The hull of a small tracked robot is a tub folded from 4 mm 5052 aluminium sheet, open at its rear end. This part closes that end for good.

- The tub's section is 236 mm wide and 98 mm high outside, with 9 mm outer corner radii. Its length will be trimmed to suit the wall.
- A deck closes the hull from above. Its foam gasket runs along the wall's top edge and needs a flat seat at least 5 mm wide, flush with the tub's rim.
- Batteries inside give off gas. Two membrane vents with M16 x 1.5 studs, 6 mm long, go in from outside, 60 mm either side of the middle and 82 mm above the underside.
- Rain and washing water must stay out.
- 60 a year.

The wall has to become one piece with the tub, so it is the same alloy, 5052, and is welded along the tub's whole edge. That seals the joint without another gasket. Where the weld crosses the top of the tub's rim, it is ground flush before coating, because the deck's gasket lies over it.

It is a flat plate cut by laser to the tub's outer section, 236 by 98 mm with 9 mm corners, and butts against the tub's end. The thickness is 6 mm. This gives the deck's gasket a 6 mm seat on the top edge, more than the 5 mm asked, and gives each vent four turns of its 1.5 mm thread, over the full length of its stud.

The two M16 holes are tapped straight into the plate, so no nuts are needed inside. Powder coat goes on after welding, with the threads masked.

The model, in FreeCAD:

```python
"""Rear wall."""

import FreeCAD as App
import Part
from FreeCAD import Vector

HULL_X, HULL_Z, HULL_TOP = 118, 50, 148  # half width, underside, rim
HULL_T = 4
HULL_BEND = 5
WALL_T = 6

HULL_VENTS = [(-60, 132), (60, 132)]  # they let the batteries' gas out

# Closes the tub
wall = Part.makeBox(2 * HULL_X, WALL_T, HULL_TOP - HULL_Z, Vector(-HULL_X, -WALL_T, HULL_Z))
corners = [e for e in wall.Edges if abs(e.CenterOfMass.y + WALL_T / 2) < 0.001]
wall = wall.makeFillet(HULL_BEND + HULL_T, corners)

for x, z in HULL_VENTS:
    wall = wall.cut(Part.makeCylinder(16 / 2, WALL_T + 2, Vector(x, 1, z), Vector(0, -1, 0)))  # M16 x 1.5

result = wall
Part.show(result)
```
